A heavy tube is lifted off a furnace by an arm that rides on an upright shaft. An inductive switch on the fixed column must tell whether the tube is seated. It needs a target on the arm.

Datum: the shaft's axis, and z = 0 at the switch's height, with the tube seated.

- The arm's hub is a steel cylinder of radius 90, from z -55 to 55. The target is fixed to it for good.
- The switch's face is 30 across, centred at x -125, y 75, and looks toward -y. Its range is 15 on a full-size steel target; the gap should be 5 to 8.
- The arm first rises straight up. After 25 mm of lift the target must have left the switch's face.
- Workshop air; knocks from hoses.
- 200 a year.

An inductive switch sees mild steel best, and the hub is steel that takes a weld, so the flag is S235. It is laser-cut in plan from 20 mm plate, and the plate's cut edge serves as the target. No bending or machining is needed.

The target face lies at y 69, a gap of 6 mm. It runs from x -150 to -105, which covers the switch's 30 mm with 10 and 5 mm to spare. The plate lies from z -5 to 15, so after 20 mm of lift its lower side is level with the top of the switch's face. A taller target would give more range but would be seen for longer.

A stem 30 mm wide leads back to the hub and ends in an arc of 90 mm radius, which fits the hub for welding.

The part in FreeCAD (millimetres):

```python
"""Seat flag. Welded to the arm's middle hub. Here z = 0 is the plate's lower side, 5 below the middle of the switch's face"""

import FreeCAD as App
import Part
from FreeCAD import Vector

HUB_R = 90
FLAG_XS = (-150, -105)
FLAG_FACE = 69

tip, neck = FLAG_XS
corners = [(tip, 15), (0, 15), (0, 45), (neck, 45), (neck, FLAG_FACE), (tip, FLAG_FACE)]
outline = Part.makePolygon([Vector(x, y, 0) for x, y in corners + corners[:1]])
flag = Part.Face(outline).extrude(Vector(0, 0, 20))

inner_corner = [e for e in flag.Edges if e.CenterOfMass.distanceToPoint(Vector(neck, 45, 10)) < 0.001]
flag = flag.makeFillet(8, inner_corner)

result = flag.cut(Part.makeCylinder(HUB_R, 20))
Part.show(result)
```
